Each blade of a folding propeller swings on a pivot between two nylon bars, and at 9,000 rpm a 3.8 g blade with its centre of mass 49 mm from the shaft pulls on that pivot with about 170 N. Going down from the upper bar's top face, the pivot passes 1.5 mm of bar with a 2.5 mm hole, a 2.8 mm gap that holds a spring washer and the blade's 2.5 mm thick root, also bored 2.5 mm, and 1.5 mm of lower bar with a 2.1 mm hole. It must join the bars for good without pinching the blade, may stand out no more than 0.5 mm below and 1 mm above, works outdoors, and is needed 400,000 times a year.

The pivot must clamp the lower bar yet leave the blade free, so it is a shoulder rivet. A 2.4 mm journal runs 4.3 mm down through upper bar and gap, and its shoulder lands on the lower bar. Setting the rivet squeezes only that bar; the gap stays at 2.8 mm.

Below the shoulder the shank is 2 mm. Half the pull, 85 N, shears it at 85 / 3.14 = 27 MPa. The blade's root bears on the journal with 170 / (2.4 × 2.5) = 28 MPa, which filled nylon stands.

The lower end has a 1.4 mm bore and is rolled outward to 2.9 mm. A hollow end needs little force, so the nylon doesn't crack, and it stands out only 0.35 mm. The head is 3.4 mm across and 0.6 mm high.

304 stainless heads well and doesn't rust. At this number, heading from wire is the natural process.

CAD program (CadQuery, mm):

```python
"""Blade rivet. A shoulder rivet as set, with its hollow end rolled over under the hub; z = 0 under the head."""

import cadquery as cq

BAR_T = 1.5
GAP_H = 2.8
RIVET_D = 2.4
RIVET_END_D = 2
RIVET_HEAD_D = 3.4
RIVET_BORE = 1.4


def rivet_profile():
    """Head, blade journal and shoulder, down to the underside of the hub."""
    r, end, shoulder = RIVET_D / 2, RIVET_END_D / 2, -BAR_T - GAP_H
    return [(0, 0.6), (0.9, 0.55), (RIVET_HEAD_D / 2, 0.3), (RIVET_HEAD_D / 2, 0), (r, 0), (r, shoulder), (end, shoulder), (end, shoulder - BAR_T)]


end = rivet_profile()[-1][1]
rivet = (
    cq.Workplane("XZ")
    .polyline(rivet_profile() + [(1.45, end), (1.35, end - 0.35), (RIVET_BORE / 2, end - 0.35), (RIVET_BORE / 2, end + 0.3), (0, end + 0.6)])
    .close()
    .revolve(360, (0, 0, 0), (0, 1, 0))
)

result = rivet
```
